This cover forms one half, toward -y, of the lower skirt of a round indoor robot and is also its bumper: it slides 5 mm each way along y, and about 15 N must press it onto a switching strip. Dimensions are in mm from the robot's axis at floor level: the strip has radius 236, z 80 to 88, and spans 40° either side of -y, with 2.5 of free travel before contact; sliding hangers offer flat outer faces at x = ±244.5, 25.4 either side of y = 0 and from z = 122 to 178, with M4 threads at y = -8, z = 130 and 170. A fixed deck of radius 235 with its top at z = 209 can steady the cover's height, the parts below and above end at z = 38.5 and start at 215.5, the matching half meets it at y = 0, and nothing may pass radius 250 at rest; each half comes off alone, and 2,000 a year are needed.

A visible double-curved cover at 2,000 a year justifies an injection mould, and ABS takes knocks. The wall is 3 mm. The half barrel is 250 mm in radius at its widest, 150 mm up, so it touches an upright obstacle before anything else does. It runs from z = 40 to 214, which leaves 1.5 mm to the fixed parts at both edges.

Four upright ribs, at x = ±45 and ±120, end 2.5 mm from the switching strip. They are 1.8 mm thick at the tip, thinner than the wall, to limit sink marks outside. They are 24 mm high, so they still meet the 8 mm strip if the cover sits a little high or low.

Four lugs glide 0.2 to 0.4 mm above the deck, least at its edge because of their draft, and stop the cover sagging. Their ramped tips lead them over the deck's edge during fitting.

Flat lands rest on the hangers. The screws enter from outside through 8.5 mm wells, so this half comes off without touching the other.

The part in build123d (millimetres):

```python
"""Door side skirt."""

from functools import cache
from math import cos, radians, sin, sqrt, tan
from build123d import *

SIDES = (1, -1)
WALL = 3
SEAM = 0.5  # each cover stops this far short of its seam
SKIRT_Z = (40, 214)
SKIRT_PROFILE = [(231, 35), (240, 62), (247, 102), (250, 150), (248, 190), (243, 220)]  # radius, height
BODY_R, WAIST_Z, FLARE_R, BODY_Z = 208, 600, 2030, (230, 930)  # a cylinder that flares on one arc below the waist
PLATE = 3
BASE_T = 4
CHASSIS_Z, CHASSIS_T, CHASSIS_R = 80, 8, 230  # the plate that carries the switching strip on its rim
CHASSIS_TOP = CHASSIS_Z + CHASSIS_T
PILLAR_L = 117
BASE_DECK_Z = CHASSIS_TOP + PILLAR_L
BASE_TOP = BASE_DECK_Z + BASE_T


def both(*points):
    """Each point and its mirror image across the robot."""
    return [(s * p[0], *p[1:]) for p in points for s in SIDES]


def polar(r, bearing, centre=(0, 0)):
    return (centre[0] + r * sin(radians(bearing)), centre[1] - r * cos(radians(bearing)))


CLEAR = {3: 3.4, 3.5: 3.9, 4: 4.5, 5: 5.5, 6: 6.6}  # clearance holes
SEAM_SCREW_Y = 8
SEAM_WELL = 8.5
ARM_W = 54
BUSH_FLANGE = 1
FORK_W = ARM_W + 2 * (BUSH_FLANGE + 0.4 + PLATE)
EDGE_T = 6
EDGE_GAP = 2.5
SKIRT_RIB_XS, SKIRT_RIB = (45, 120), (1.8, 24)
SKIRT_LUGS, LUG, LUG_PLAY, LUG_RAMP = both(polar(224, 25), polar(224, 56)), (12, 2.8), 0.4, (4, 1.8)
HANGER_X, SKIRT_SEAT_X, SKIRT_SCREW_ZS, SKIRT_LAND = 244.5, 247, (130, 170), 16
LOW = (Align.CENTER, Align.CENTER, Align.MIN)
FAR = 600  # wider than any cover


def slope(angle):
    return tan(radians(angle))


def facing(y):
    """The upright plane at y, with x and z as its axes; its normal is -y."""
    return Plane.XZ.offset(-y)


def outline(plane, points, radius=0):
    with BuildSketch(plane) as sketch:
        with BuildLine():
            turn = sum(a[0] * b[1] - a[1] * b[0] for a, b in zip(points, [*points[1:], points[0]]))
            Polyline(points if turn > 0 else points[::-1], close=True)
        make_face()
        if radius:
            fillet(sketch.vertices(), radius)
    return sketch.sketch


def discs(plane, points, d):
    with BuildSketch(plane) as sketch:
        with Locations(*points):
            Circle(d / 2)
    return sketch.sketch


def pads(plane, points, w, h, radius=0):
    with BuildSketch(plane) as sketch:
        with Locations(*points):
            RectangleRounded(w, h, radius) if radius else Rectangle(w, h)
    return sketch.sketch


def drill(plane, points, d, depth=None):
    """Holes in the piece being built: through all, or to a depth below the plane."""
    extrude(discs(plane, points, d), -(depth or FAR), both=depth is None, mode=Mode.SUBTRACT)


@cache
def barrel(name, inset, bearing=0):
    """The turned shape of skirt or body, over 200 degrees round a bearing."""
    rows = SKIRT_PROFILE if name == "skirt" else [(body_radius(z), z) for z in (BODY_Z[0], WAIST_Z, BODY_Z[1])]
    profile = [(r - inset, z) for r, z in rows]
    with BuildPart() as body:
        with BuildSketch(Plane.XZ.rotated((0, 0, bearing - 190))):
            with BuildLine():
                if name == "skirt":
                    Spline(profile)
                else:
                    TangentArc(profile[1], profile[0], tangent=(0, -1))
                    Line(profile[1:])
                Polyline(profile[-1], (0, profile[-1][1]), (0, profile[0][1]), profile[0])
            make_face()
        revolve(axis=Axis.Z, revolution_arc=200)
    return body.part


def body_radius(z):
    return BODY_R + FLARE_R - sqrt(FLARE_R**2 - max(WAIST_Z - z, 0)**2)


@cache
def make_door_side_skirt():
    (run, rise), lug_z = LUG_RAMP, BASE_TOP + LUG_PLAY
    with BuildPart() as inner:  # ramped lugs that glide over the base deck, and ribs that press the safety edge
        for x, y in SKIRT_LUGS:
            extrude(pads(facing(y), [(x, lug_z + LUG[1] / 2)], *LUG), 50, taper=-0.5)
            extrude(outline(Plane.YZ.offset(x), [(y, lug_z + rise), (y - 2 * run, lug_z - rise), (y, lug_z - rise)]), LUG[0], both=True, mode=Mode.SUBTRACT)
        for x in SKIRT_RIB_XS:
            tip = sqrt((CHASSIS_R + EDGE_T)**2 - (x - SKIRT_RIB[0] / 2)**2) + EDGE_GAP
            extrude(pads(facing(-tip), both((x, CHASSIS_Z + CHASSIS_T / 2)), *SKIRT_RIB), 30, taper=-0.6)
        add(barrel("skirt", WALL / 2), mode=Mode.INTERSECT)
    with BuildPart() as lands:  # they lie on the hangers
        land_x = HANGER_X + (FORK_W / 2 - 2 * PLATE) * slope(0.6)
        extrude(pads(facing(-SEAM), both(*((land_x + 10, z) for z in SKIRT_SCREW_ZS)), 20, SKIRT_LAND), 70, taper=-0.6)
        add(drum(SKIRT_SEAT_X + 1), mode=Mode.INTERSECT)
    with BuildPart() as skirt:
        add(barrel("skirt", 0))
        add(barrel("skirt", WALL), mode=Mode.SUBTRACT)
        extrude(pads(facing(-SEAM), [(0, sum(SKIRT_Z) / 2)], FAR, SKIRT_Z[1] - SKIRT_Z[0]), 300, mode=Mode.INTERSECT)
        add(inner.part)
        add(lands.part)
        screws = [(-SEAM_SCREW_Y, z) for z in SKIRT_SCREW_ZS]  # sunk in the flanks, so that a half comes off alone
        for s in SIDES:
            extrude(discs(Plane.YZ.offset(s * SKIRT_SEAT_X), screws, SEAM_WELL), s * 10, mode=Mode.SUBTRACT)
            drill(Plane.YZ.offset(s * SKIRT_SEAT_X), screws, CLEAR[4], s * WALL)
    return skirt.part


def drum(r):
    with BuildPart() as body:
        Cylinder(r, 1000, align=LOW)
    return body.part


result = make_door_side_skirt()
```
